- The roof of an oval suction head that lifts sacks of 40 kg. 150 a year.
- Datum: the oval's middle. The head's wall stands under the roof's edge. Its outside has two 190 mm straights and two half circles of 100 mm radius, and it can be welded.
- A swivel hub hangs the head from above. It has a 90 mm spigot that reaches through the roof, and a flange 146 mm across and 8 mm thick, held by four M6 × 14 screws on a 130 mm circle. They can only be reached from above.
- Ten studs for a grid are welded on below, none nearer the middle than 78 mm.
- Suction inside reaches 22 kPa. The roof must be airtight, apart from the spigot. Dusty hall.

The roof is a flat plate that closes a box, so it is laser-cut from S235, 6.35 mm thick, then welded to the wall and painted. The outline is the wall's own, 390 × 200 mm, so the edge lies flush for a continuous, airtight weld.

Suction loads it most. Taken as a strip that spans 195 mm between the walls, 0.022 MPa bends it with 105 N mm per mm of width, about 16 MPa. The thickness comes from the screws instead: with 8 mm of flange, an M6 × 14 has 6 mm left for its thread, and the plate takes all of it. No nuts are needed inside the head.

The middle hole is 90.4 mm. It clears the spigot by 0.2 mm all round, and so centres the hub to within 0.2 mm. That gap would let air in under the hub's flange, so the flange is bedded on the roof in sealant. The four threads go right through, so they are masked from paint and sealed when the screws go in. There are no other openings; the grid's studs are welded to the surface and so can't leak.

The part in build123d (millimetres):

```python
"""Head top."""

import math
from build123d import *

T6 = 6.35
HUB_PCD = 130
HUB_PILOT = 90
HEAD_R = 100
HEAD_STRAIGHT = 190
DOWN = (Align.CENTER, Align.CENTER, Align.MAX)


def sin(degrees):
    return math.sin(math.radians(degrees))


def cos(degrees):
    return math.cos(math.radians(degrees))


def ring_of(pcd, count, start=0):
    return [(pcd / 2 * cos(start + 360 * k / count), pcd / 2 * sin(start + 360 * k / count)) for k in range(count)]


def hull(*circles):
    """The outline drawn taut round circles (x, y, radius), given anticlockwise; a radius of 0 is a corner."""
    turns = [math.degrees(math.atan2(b[1] - a[1], b[0] - a[0]) - math.acos((a[2] - b[2]) / math.dist(a[:2], b[:2])))
             for a, b in zip(circles, circles[1:] + circles[:1])]
    rim = lambda c, turn: (c[0] + c[2] * cos(turn), c[1] + c[2] * sin(turn))
    edges = []
    for k, circle in enumerate(circles):
        sweep = (turns[k] - turns[k - 1]) % 360
        if circle[2]:
            edges.append(Edge.make_three_point_arc(*(rim(circle, turns[k - 1] + sweep * f) for f in (0, 0.5, 1))))
        edges.append(Edge.make_line(rim(circle, turns[k]), rim(circles[(k + 1) % len(circles)], turns[k])))
    return Face(Wire(edges))


def holes(d, places, depth=None):
    """Plain holes: right through, or down from each place."""
    with Locations(*places):
        if depth:
            Cylinder(d / 2, depth, align=DOWN, mode=Mode.SUBTRACT)
        else:
            Hole(d / 2)


with BuildPart() as top:
    extrude(hull((-HEAD_STRAIGHT / 2, 0, HEAD_R), (HEAD_STRAIGHT / 2, 0, HEAD_R)), T6)
    Hole(HUB_PILOT / 2 + 0.2)
    holes(6, ring_of(HUB_PCD, 4, 45))

result = top.part
```
